- Side support for the lever desk at the rear of a walk-behind rig, one at each end of the desk.
- The desk is a folded sheet of 4 mm stainless steel, 200 wide. Its upright leg is bolted to a cabinet wall; its top reaches 310 mm back from that wall.
- Datum: the wall, and the upright leg's lower edge. The leg's free face is 4 mm from the wall; the top's underside is 161 mm up. The bend between them has an inside radius of 4.
- The operator leans on the rear edge with 1 kN, shared by two supports.
- Hands, boots, rain and hosing down.
- 80 a year.

Unsupported, the 4 mm top would bend down at its fold when someone leans on it. A triangular web under each end turns that into push and pull in its own plane. I cut it by laser from 4 mm 304, the same steel as the desk, so it welds without a mixed joint and has no paint to wear off.

It fills the full 161 mm at the wall and tapers to 18 at the rear edge. A triangular window leaves a frame: 22 mm along the top, 24 at the wall and about 29 down the slope. Half the load, 500 N at about 306 mm, puts roughly 1 kN of tension in the top strip, or 12 MPa.

The inner corner is cut off by 5 mm, because a sharp one would stand on the desk's bend and hold the web off both faces.

The part in FreeCAD (millimetres):

```python
"""Desk cheek."""

import math

import FreeCAD as App
import Part
from FreeCAD import Vector

DESK_LOW = 685
DESK_TOP = 850
DESK_L = 310
DESK_T = 4


def outline(points, y):
    """A closed outline; a point (x, z, r) is a rounded corner."""
    corners = [Vector(p[0], y, p[1]) for p in points]
    bends = []
    for i, corner in enumerate(corners):
        if len(points[i]) == 2:
            bends.append([corner])
            continue
        r = points[i][2]
        back = (corners[i - 1] - corner).normalize()
        ahead = (corners[(i + 1) % len(corners)] - corner).normalize()
        half = back.getAngle(ahead) / 2
        inward = (back + ahead).normalize()
        start = corner + back * (r / math.tan(half))
        middle = corner + inward * (r / math.sin(half) - r)
        end = corner + ahead * (r / math.tan(half))
        bends.append([start, middle, end])
    edges = []
    for bend, following in zip(bends, bends[1:] + bends[:1]):
        if len(bend) == 3:
            edges.append(Part.Arc(*bend).toShape())
        edges.append(Part.LineSegment(bend[-1], following[0]).toShape())
    return Part.Face(Part.Wire(edges))


high = DESK_TOP - DESK_T - DESK_LOW
cheek = outline([(-DESK_T, 0), (-DESK_T, high - 5), (-DESK_T - 5, high), (-DESK_L, high), (-DESK_L, high - 18), (-30, 0)], -DESK_T / 2).extrude(Vector(0, DESK_T, 0))
window = outline([(-28, 32, 8), (-28, high - 22, 8), (75 - DESK_L, high - 22, 6)], -DESK_T).extrude(Vector(0, 2 * DESK_T, 0))

result = cheek.cut(window)
Part.show(result)
```
